Between a shredder's rotor and its reducer runs a chain coupling under a sheet hood. Design the wall that closes the guard at the reducer's end. It must go on and come off with shaft and coupling in place, and it stays on the deck when the hood is drawn away.

Seen from the reducer, with the datum at deck level under the shaft's axis:
- shaft: 120 across, 360 up, 15 rpm
- coupling hub: 190 across; only 10 mm is free between it and the reducer
- hood: outside from 183 left to 240 right, 585 high, outer corner radius 4
- guard's inner side wall: 2 mm sheet, 179 to 181 left, which carries this end
- filler: a separate sheet on the deck under the shaft, 126 wide and 295 high, in the same plane as this end
- hopper: bolted on last; its rim hangs over the side wall's far end, 348 above the wall's top.

Leave 5 mm round the shaft. Damp, dusty air. We need 80 a year.

The 190 hub is already on the shaft, so a closed hole could never pass over it. The end has a slot 130 wide that is open at the bottom, and it drops over the 120 shaft from above. The slot's round top is centred on the shaft, 360 up, and leaves 5 mm round its upper half. The filler then closes the slot below, 5 mm under the shaft and with 2 mm at each side. Its top is flat, so the two corners beside the shaft stay open, up to 32 mm from it; the reducer covers them, 4 mm from the sheet. To clear the shaft the end must rise 420 mm, and the hopper's rim leaves the side wall only 348, so both go on before the hopper and come off after it.

There is 10 mm between hub and reducer. A flat 2 mm sheet stands in the middle of it with 4 mm to each, which leaves no room for a flange round the slot.

The outline follows the hood: 423 x 585 with 4 mm top corners, so no edge stands out and no gap opens when the hood is on. Limbs 118 and 175 wide remain beside the slot, joined by 160 mm above it.

It is laser-cut from DC01, welded to the inner side wall that carries it, and powder-coated with that wall.

CAD program (build123d, mm):

```python
"""Coupling guard end. Drops over the reducer's shaft.

Seen from the reducer; the origin is at deck level, 175 to the left of the shaft's axis.
"""

from build123d import *

DECK_Z = 1220
SILL_H = 75
HEAD_H = 570
HEAD_Z = DECK_Z + SILL_H
AXIS_Z = HEAD_Z + HEAD_H / 2
SHAFT_X = 175
BEARING_BORE = 120
SHEET = 2
HOOD_X0 = -8
HOOD_X1 = 415
HOOD_H = 585
SHAFT_GAP = 5  # between a guard and what turns in it
HOOD_SLOT = BEARING_BORE + 2 * SHAFT_GAP

with BuildPart() as end:
    with BuildSketch() as face:
        with Locations((HOOD_X0, 0)):
            Rectangle(HOOD_X1 - HOOD_X0, HOOD_H, align=Align.MIN)
        fillet(face.vertices().group_by(Axis.Y)[-1], 2 * SHEET)
        with Locations((SHAFT_X, 0)):
            SlotCenterToCenter(2 * (AXIS_Z - DECK_Z), HOOD_SLOT, rotation=90, mode=Mode.SUBTRACT)
    extrude(amount=SHEET)

result = end.part
```
